Please design the plate that closes the front end of a generator set's skid and ties its two sides together. Heights are from the ground, widths from the centre line, depths from the ends of the top rails.

The top rails end in 137 mm high faces, z 393 to 530, that reach out to ±760 mm; the plate must cover them. Below z 393 the skid's side plates run on forward past this place, with their inner faces at ±694. A cross member between them offers a flat flange at z 275, from 160 to 210 mm deep. The deck plate butts against the back at z 335 to 338, and a ledge for the canopy, ±640 wide, joins at z 520 to 530. The sledge straps butt against the front at z 446 to 452, outside ±700.

The skid gets dragged over rough sites in all weathers. We build 120 sets a year, with one plate each.

The plate has to be wide at the top and narrow below, because the rails end behind it while the skid's sides run past it. A laser cuts that outline from 5 mm S235 in one blank, and one fold finishes it.

The upper part is 1,520 mm wide and 137 mm high, so it covers both rail ends flush. Below z 393 it narrows to 1,388 mm and fits between the side plates, where it can be welded to their inner faces.

At z 275 the sheet turns under and runs back 215 mm from its front face. There it lies on the cross member's 50 mm flange and ends level with its back. The fold stiffens the lower edge and joins plate and cross member without a separate floor strip or a seam along the front.

The deck and the canopy's ledge meet the plain upright face, so they need no slots or tabs in this part.

The part in FreeCAD (millimetres):

```python
"""Front plate.

The origin is on the centre line, at the plate's underside (275 above the ground) and its front face (5 ahead of the rail ends); y runs back, z up.
"""

import math
import FreeCAD as App
import Part
from FreeCAD import Vector

HALF_W = 760
BASE_H = 530
WEB_T = 6
WEB_Y = 700
RAIL_T = 5
FASCIA_Z = 393
RAIL_R = 5
INNER_Y = WEB_Y - WEB_T
APRON_Z, APRON_DEPTH = 275, 215


def folded(x, depth, height, t, r):
    """The section of a folded sheet, an L in the plane at x; r is the inside radius."""
    c = r + t  # both arcs of the bend are centred at y = z = c

    def at(y, z):
        return Vector(x, y, z)

    def bend(radius):
        return c - radius * math.sqrt(0.5)

    return Part.Face(Part.Wire([
        Part.LineSegment(at(0, height), at(0, c)).toShape(),
        Part.Arc(at(0, c), at(bend(c), bend(c)), at(c, 0)).toShape(),
        Part.LineSegment(at(c, 0), at(depth, 0)).toShape(),
        Part.LineSegment(at(depth, 0), at(depth, t)).toShape(),
        Part.LineSegment(at(depth, t), at(c, t)).toShape(),
        Part.Arc(at(c, t), at(bend(r), bend(r)), at(t, c)).toShape(),
        Part.LineSegment(at(t, c), at(t, height)).toShape(),
        Part.LineSegment(at(t, height), at(0, height)).toShape(),
    ]))


section = folded(-INNER_Y, APRON_DEPTH, BASE_H - APRON_Z, RAIL_T, RAIL_R)
plate = section.extrude(Vector(2 * INNER_Y, 0, 0))
fascia = Part.makeBox(2 * HALF_W, RAIL_T, BASE_H - FASCIA_Z, Vector(-HALF_W, 0, FASCIA_Z - APRON_Z))

result = plate.fuse(fascia).removeSplitter()
Part.show(result)
```
